The stem carries a butterfly valve's disc and turns it a quarter turn. Heights are in mm from the pipe's axis.
- Disc hub: from -30.5 to 30.5, with a 14 bore down to -7.5 and a 12.1 hexagon below. A 5 pin crosses it at 13.
- Bushes: 12 bore from -47.5 to -37.5; 14 bore from 37.5 to 47.5, 101.6 to 111.6 and 115 to 125. The body's bore ends at -47.5.
- An O-ring sits between the top two bushes. The stem goes in through it from above, foot first.
- A washer lies on the top bush, up to 126, under a retaining clip.
- Drive: a sleeve with an 11 square hole, from 132 to 144.
- Loads: 67 Nm with a jammed disc; 2.57 kN sideways at each end of the hub; 16 bar pushing it out with 246 N.
- Water or light oil, 5 to 70 °C.
- We make 6,000 valves a year, with one stem each.

Strength decides the material. At 67 Nm the 10.88 mm drive square sees 67,300 / (0.208 × 10.88³) = 250 MPa in shear. At the foot, 2.57 kN acts 12 mm from the middle of the bush and bends the 11.96 mm shaft to about 180 MPa. Hardened 420 stainless bears both and stands up to water. The stem is turned from bar, then its flats are milled.

A 12.04 mm hexagon drives the disc. The pin's hole is 5.3 mm, loose enough for the hexagon to take up its play first. The pin therefore carries no torque and only keeps the stem from blowing out.

The hexagon's corners stay within the 13.96 mm shaft, so it passes the upper bushes. Ramps of 16 degrees before the hexagon and behind its 12 mm neck open the O-ring gently instead of cutting it. The pin's hole passes through the O-ring too, and sharp mouths would nick the rubber. Both are therefore rounded to a radius of 0.5 mm, and polished before the stem is fitted. A groove at 126.7 mm takes the retaining clip.

The model, in build123d:

```python
"""Stem."""

from math import radians, tan
from build123d import *

X, Y, Z = Vector(1, 0, 0), Vector(0, 1, 0), Vector(0, 0, 1)
CUT = Mode.SUBTRACT

class Holes:
    def __init__(self, at, way, d, depth, pitch=0, end="point"):  # end: point (carbide drill), twist (jig drill), flat or through
        self.at, self.way, self.d, self.depth, self.pitch, self.end = at, way, d, depth, pitch, end


DRILL_POINT = 140
TWIST_POINT = 118
SEAT_FLAT = 29.8
HUB_SQUEEZE = 0.7
HUB_END = SEAT_FLAT + HUB_SQUEEZE
HUB_D = 19
NECK_TOP = 128
RECESS_DEPTH = 3
STEM_D, STEM_PLAY, STEM_FOOT, STEM_TOP, STEM_SQUARE, DRIVE_PLAY = 14, 0.04, -47, NECK_TOP + 16, 11, 0.06
FOOT_D, STEM_HEX, HEX_FROM, HEX_TO = 12, 12.1, 1.5 - HUB_END, -6  # a hexagon above the stem's foot drives the disc
STEM_LEAD, STEM_BLEND, STEM_RAMP_Z = 3.5, 5, HEX_TO + 1  # ramps of 16 degrees before and behind the hexagon open the O-ring, ISO 3601-2
RECESS_Z = NECK_TOP - RECESS_DEPTH
STEM_CLIP = (12, RECESS_Z + 1.7, 1.35)  # root diameter, middle, width: DIN 6799
PIN_D = 5
PIN_Z = 13
PIN_WAY = Holes([(0, -HUB_D / 2, PIN_Z)], Y, PIN_D + 0.3, HUB_D, end="through")  # the pin keeps the stem from blowing out and takes no torque
PIN_WAY_EDGE_R = 0.5  # its mouths pass through the O-ring: round and polished
ADAPTER_H = 12
ADAPTER_PLAY = 0.12  # inside and outside: the sleeve fits as sintered
STEM_FLATS = STEM_SQUARE - ADAPTER_PLAY


def level(z, x=0, y=0):
    return Plane((x, y, z), X, Z)


def revolved(points, on=Plane.XY, mode=Mode.ADD):
    """Revolves a closed (radius, height) outline about the normal of a plane."""
    with BuildSketch(Plane(on.origin, on.x_dir, -on.y_dir)) as half:
        Polygon(*points, align=None)
    revolve(half.sketch, Axis(on.origin, on.z_dir), mode=mode)


def turned(profile, on=Plane.XY, mode=Mode.ADD):
    revolved([(0, profile[0][1]), *profile, (0, profile[-1][1])], on, mode)


def grooved(*grooves):
    for d, z, width in grooves:
        revolved([(d / 2, z - width / 2), (d + 5, z - width / 2), (d + 5, z + width / 2), (d / 2, z + width / 2)], mode=CUT)


def tap_drill(holes):
    """Diameter and depth of the drilled hole."""
    return round((holes.d - holes.pitch) * 20) / 20, holes.depth + (holes.end != "through") * 1.6 * holes.pitch


def drilled(*tables):
    for holes in tables:
        d, depth = tap_drill(holes)
        wall = [(holes.d / 2, 0), (holes.d / 2, holes.depth)] + [(d / 2, holes.depth), (d / 2, depth)] * (depth > holes.depth)
        point = d / 2 * tan(radians(90 - {"point": DRILL_POINT, "twist": TWIST_POINT}.get(holes.end, 180) / 2))
        for at in holes.at:
            revolved([(0, 0), *wall, (0, depth + point)], Plane(at, z_dir=holes.way), CUT)


def flats(width, depth, z0, z1):
    """Leaves a rectangle of a shaft between two heights."""
    with BuildSketch(level(z0)) as waste:
        Circle(2 * max(width, depth))
        Rectangle(width, depth, mode=CUT)
    extrude(waste.sketch, z1 - z0, mode=CUT)


def edges_at(builder, axis, value):
    """The edges that lie in one plane square to an axis."""
    along = lambda p: abs(p.dot(axis) - value) < 1e-4
    return builder.edges().filter_by(lambda e: all(along(e @ t) for t in (0, 0.3, 0.6)))


def stem_profile(play=STEM_PLAY):
    r, foot = (STEM_D - play) / 2, (FOOT_D - play) / 2
    return [(r - 0.8, STEM_TOP), (r, STEM_TOP - 1.5), (r, STEM_RAMP_Z + STEM_LEAD), (foot, STEM_RAMP_Z), (foot, HEX_TO), (r, HEX_TO - 2),
            (r, HEX_FROM + STEM_LEAD), (foot, HEX_FROM), (foot, STEM_FOOT + 2.5), (foot - 0.8, STEM_FOOT)]


with BuildPart() as part:
    turned(stem_profile())
    fillet(edges_at(part, Z, STEM_RAMP_Z + STEM_LEAD), STEM_BLEND)
    grooved(STEM_CLIP)
    flats(STEM_FLATS, STEM_FLATS, STEM_TOP - ADAPTER_H, STEM_TOP)
    with BuildSketch(level(HEX_FROM)):
        Circle(STEM_D)
        RegularPolygon((STEM_HEX - DRIVE_PLAY) / 2, 6, major_radius=False, mode=CUT)
    extrude(amount=HEX_TO - HEX_FROM, mode=CUT)
    drilled(PIN_WAY)
    fillet(part.edges().filter_by(lambda e: abs((e @ 0.5).Y) > PIN_D and abs((e @ 0.5).Z - PIN_Z) < PIN_D), PIN_WAY_EDGE_R)

result = part.part
```
